Thirteen pouch cells in a drone battery form a block 98.8 x 160 mm and 205 mm high, which must stay dry while the pack stands in a tub of water. The watertight box round them is made of two halves; design the half. With the pack's foot as zero, the box stands on ribs at 28 mm, the cells start at 32.5 mm, and the board above them has its top at 251.6 mm. Resin poured level with the board closes the open top. Allow 1.4 mm for padding at each end of the stack and 0.8 mm along each edge. The outer shell leaves 107 x 172 mm inside. Heat from the cells has to pass out to the water. The cells weigh 5.7 kg, and flight can press them down with 3.5 times that. 20,000 halves a year.

Heat must get out and water must not get in, so I choose thin aluminium with welded seams. 5052 folds tightly and welds well. At 0.5 mm it hardly slows the heat, and the ribs below carry the cells' weight.

Each half is one laser-cut blank folded three times: a wide wall, two half-width sides and half the floor. Two identical halves, one turned round, make the box, so there is one blank and one program. Laser welds close the corners of the floor and the joint between the halves. The flat of the floor is 162.6 mm long, 1 mm more at each end than its fold, and the sides reach down to stand on it. If floor and sides ended level with the folds, the floor's short edges would stop 0.5 mm inside the sides and 0.5 mm below them. That leaves a slit of 0.7 mm, and a laser weld in this sheet bridges only about 0.05 mm. I draw 0.02 mm between floor and sides, so that the half still unfolds into its blank; the welding fixture presses them together. Filler wire then closes the hole of about 1 mm that stays at each corner where two folds meet. A deep-drawn box would have no seams, but it would need several draws to reach this depth.

Inside, the finished box measures 101.6 x 161.6 mm, which is the cells plus their padding. Outside it is 102.6 x 162.6 mm, so water can flow between it and the shell. The walls end at 255.6 mm, 4 mm above the resin, which gives a lip for pouring.

The part in build123d (millimetres):

```python
"""Cell can."""

import math
from functools import cache
from build123d import *

def tan(angle):
    return math.tan(math.radians(angle))


def both_v(half):
    return [*half, *[(c[0], -c[1], *c[2:]) for c in reversed(half) if c[1]]]


SHELL_BOTTOM = 12
PACK_SPIGOT = 16
CELL = (7.6, 160, 205)
CELLS = 13
CAN_ROOM, CAN_T, CAN_BEND, CAN_FOOT, CAN_TOP = (CELLS * CELL[0] + 2.8, CELL[1] + 1.6), 0.5, 0.5, SHELL_BOTTOM + PACK_SPIGOT, 255.6  # it keeps the cooling water from the cells
CAN_SEAM = 0.02  # between floor and sides, so that the half unfolds into its blank; the weld closes it
REAR = Plane.XZ


def corner_arcs(corners):
    """For each corner (u, v) or (u, v, radius): where its rounding starts, its middle, its end and its centre."""
    arcs = []
    for before, corner, after in zip([corners[-1], *corners[:-1]], corners, [*corners[1:], corners[0]]):
        p = Vector(*corner[:2])
        if len(corner) < 3 or not corner[2]:
            arcs.append((p, None, p, None))
            continue
        a, b = (Vector(*before[:2]) - p).normalized(), (Vector(*after[:2]) - p).normalized()
        half, radius, inward = math.acos(a.dot(b)) / 2, corner[2], (a + b).normalized()
        centre = p + inward * (radius / math.sin(half))
        arcs.append((p + a * (radius / math.tan(half)), centre - inward * radius, p + b * (radius / math.tan(half)), centre))
    return arcs


def inset(corners, by):
    """The same outline, a wall's thickness further in."""
    points = [Vector(*c[:2]) for c in corners]
    sense = math.copysign(1, sum(a.cross(b).Z for a, b in zip(points, points[1:] + points[:1])))
    moved = []
    for before, p, after, corner in zip(points[-1:] + points[:-1], points, points[1:] + points[:1], corners):
        a, b = (p - before).normalized(), (after - p).normalized()
        q = p + Vector(-a.Y - b.Y, a.X + b.X) * (sense * by / (1 + a.dot(b)))
        moved.append((q.X, q.Y, *[max(r - by * math.copysign(1, a.cross(b).Z * sense), 0.5) for r in corner[2:]]))
    return moved


def outline(corners, plane=Plane.XY):
    """A closed sketch through corners (u, v) or (u, v, radius)."""
    arcs = corner_arcs(corners)
    with BuildSketch(plane) as sketch:
        with BuildLine():
            for (start, middle, end, _), following in zip(arcs, arcs[1:] + arcs[:1]):
                if middle is not None:
                    ThreePointArc(start, middle, end)
                if (following[0] - end).length > 1e-6:
                    Line(end, following[0])
        make_face()
    return sketch.sketch


def pad(corners, start, end, draft=0, plane=Plane.XY, mode=Mode.ADD):
    """Extrudes an outline from one level of the plane to another; with draft it narrows toward the end."""
    sketch = outline(corners, plane.offset(start))
    if draft:
        loft([sketch, outline(inset(corners, abs(end - start) * tan(draft)), plane.offset(end))], ruled=True, mode=mode)
    else:
        extrude(sketch, end - start, dir=plane.z_dir, mode=mode)


@cache
def make_cell_can():
    """One half, folded from sheet; the seams at its corners and to the other half are laser-welded."""
    x, y, bend, floor = CAN_ROOM[0] / 2, CAN_ROOM[1] / 2, CAN_BEND + CAN_T, CAN_FOOT + CAN_T
    with BuildPart() as part:
        pad(both_v([(x + CAN_T, y + CAN_T, bend), (0, y + CAN_T), (0, y), (x, y, CAN_BEND)]), CAN_FOOT + bend, CAN_TOP)
        pad([(0, CAN_FOOT), (x + CAN_T, CAN_FOOT, bend), (x + CAN_T, floor + 2), (x, floor + 2), (x, floor, CAN_BEND), (0, floor)], CAN_BEND - y, y - CAN_BEND, plane=REAR)
        pad(both_v([(x - CAN_BEND, y + CAN_T), (0, y + CAN_T)]), CAN_FOOT, floor)  # the flat of the floor reaches out under the sides
        for side in (-1, 1):  # the sides come down to stand on it
            pad([(0, side * y), (x - CAN_BEND, side * y), (x - CAN_BEND, side * (y + CAN_T)), (0, side * (y + CAN_T))], floor + CAN_SEAM, floor + 2)
    return part.part


result = make_cell_can()
```
